- Carries the flight electronics over an open hatch in the top plate of a drone's body.
- Datum: upper face of that plate, at the hatch's centre; x right seen from the front, y aft.
- Hatch: reaches 82 mm to each side. Cables rise through it and need at least 20 mm of height below the electronics.
- Threads in the plate: four M3, at x ±100, y ±18. At x ±100, y 0 lie screw heads 5.7 mm across, which must stay reachable.
- Flight controller: 72 × 46 × 18 mm, 85 g, in the middle, on four gel pads, 12 mm across and 4 mm thick, at 54 × 28 mm.
- Beside it, taped down: power module, 34 × 46 mm, 30 g, at x 63; receiver, 26 × 40 mm, 14 g, at x -63.
- Free height above the plate: 70 mm.
- The rotors shake the frame at 37 to 50 Hz and the blades at twice that; the controller senses motion.
- 300 a year, inside a closed body.

Only 129 g rest on it, so stiffness matters more than strength. It is a bridge of 1.2 mm 5052-H32, laser-cut and bent, 176 mm long over the legs. That spans the 164 mm hatch and puts both feet on solid plate.

The top is 56 mm wide, enough for the 46 mm modules to lie flat, and 24 mm high, which leaves 22.8 mm for cables underneath, and 12 mm below the edges of its side flanges. With pads and controller the stack reaches 46 mm of the 70 mm allowed.

A flat strip of this length would drum. Flanges 12 mm deep along both long edges turn the top into a channel. The gel pads keep the motors' finer hum from the controller, but not the rotors' shake. To isolate at 37 Hz they would have to resonate below 26 Hz, and so sag 0.36 mm under its 85 g; four pads of soft gel, at about 0.1 MPa, sag 0.07 mm and resonate near 58 Hz, where they add to the shake. Balanced rotors, and notch filters in the controller that follow the rotors' speed, must deal with that; a vibration log from a loaded and an empty hover has to show that they do.

The feet run 20 mm outward, with two 3.4 mm holes each for the M3 screws. Between them a 7 mm hole clears the screw head in the plate, so that screw can be reached with the bracket in place. The corners are cut back 3.4 mm so that legs and flanges bend without tearing.

The model, in FreeCAD:

```python
"""Bracket. The bridge over the hatch that carries the flight controller. Its flanges keep it from drumming at the blades' beat."""

import math

import FreeCAD as App
import Part
from FreeCAD import Vector

CLEAR = {3: 3.4, 4: 4.5, 5: 5.5}
BAY_T = 1.2
BAY_BEND = 1.2
BRACKET_W, BRACKET_TOP, BRACKET_H, BRACKET_FOOT, BRACKET_FLANGE = 56, 176, 24, 20, 12
BRACKET_SCREW, BRACKET_POST_HOLE = (100, 18), 7


def outline(points, across=Vector(1, 0, 0)):
    """A closed, upright face through the points; a third number rounds that square corner."""
    corners = [across * p[0] + Vector(0, 0, p[1]) for p in points]
    edges, starts, ends = [], [], []
    for i, (x, z, *radius) in enumerate(points):
        corner = corners[i]
        if radius:
            r = radius[0]
            back = (corners[i - 1] - corner).normalize()
            ahead = (corners[(i + 1) % len(corners)] - corner).normalize()
            start, end = corner + back * r, corner + ahead * r
            middle = corner + (back + ahead) * (r * (1 - math.sqrt(0.5)))
            arc = Part.Arc(start, middle, end).toShape()
        else:
            start, end, arc = corner, corner, None
        if ends:
            edges.append(Part.LineSegment(ends[-1], start).toShape())
        if arc:
            edges.append(arc)
        starts.append(start)
        ends.append(end)
    edges.append(Part.LineSegment(ends[-1], starts[0]).toShape())
    return Part.Face(Part.Wire(edges))


def both_sides(right):
    """The points of an outline's right half, and their mirror image."""
    return right + [(-p[0], *p[1:]) for p in reversed(right)]


def extrude_both(face, direction):
    """The face extruded by the direction vector each way."""
    return face.translated(direction * -1).extrude(direction * 2)


BRACKET_SCREWS = [Vector(sx * BRACKET_SCREW[0], sy * BRACKET_SCREW[1], 0) for sx in (1, -1) for sy in (1, -1)]
BAY_CORNER = BAY_BEND + BAY_T + 1  # what a tray's corners lose to the bends' relief

top, foot, half, outer = BRACKET_TOP / 2, BRACKET_TOP / 2 + BRACKET_FOOT, BRACKET_W / 2, BAY_BEND + BAY_T
under, hem = BRACKET_H - BAY_T, BRACKET_H - BRACKET_FLANGE
leg = [(top - BAY_T, under, BAY_BEND), (top - BAY_T, 0, outer), (foot, 0), (foot, BAY_T), (top, BAY_T, BAY_BEND), (top, BRACKET_H, outer)]
flange = [(half - BAY_T, under, BAY_BEND), (half - BAY_T, hem), (half, hem), (half, BRACKET_H, outer)]

legs = extrude_both(outline(both_sides(leg)), Vector(0, half - BAY_CORNER, 0))
flanges = extrude_both(outline(both_sides(flange), Vector(0, 1, 0)), Vector(top - BAY_CORNER, 0, 0))
bracket = legs.fuse(flanges).removeSplitter()

below = Vector(0, 0, -1)
holes = [Part.makeCylinder(CLEAR[3] / 2, BRACKET_H + 2, p + below) for p in BRACKET_SCREWS]
for sx in (1, -1):
    holes.append(Part.makeCylinder(BRACKET_POST_HOLE / 2, BRACKET_H + 2, Vector(sx * BRACKET_SCREW[0], 0, 0) + below))

result = bracket.cut(holes)
Part.show(result)
```
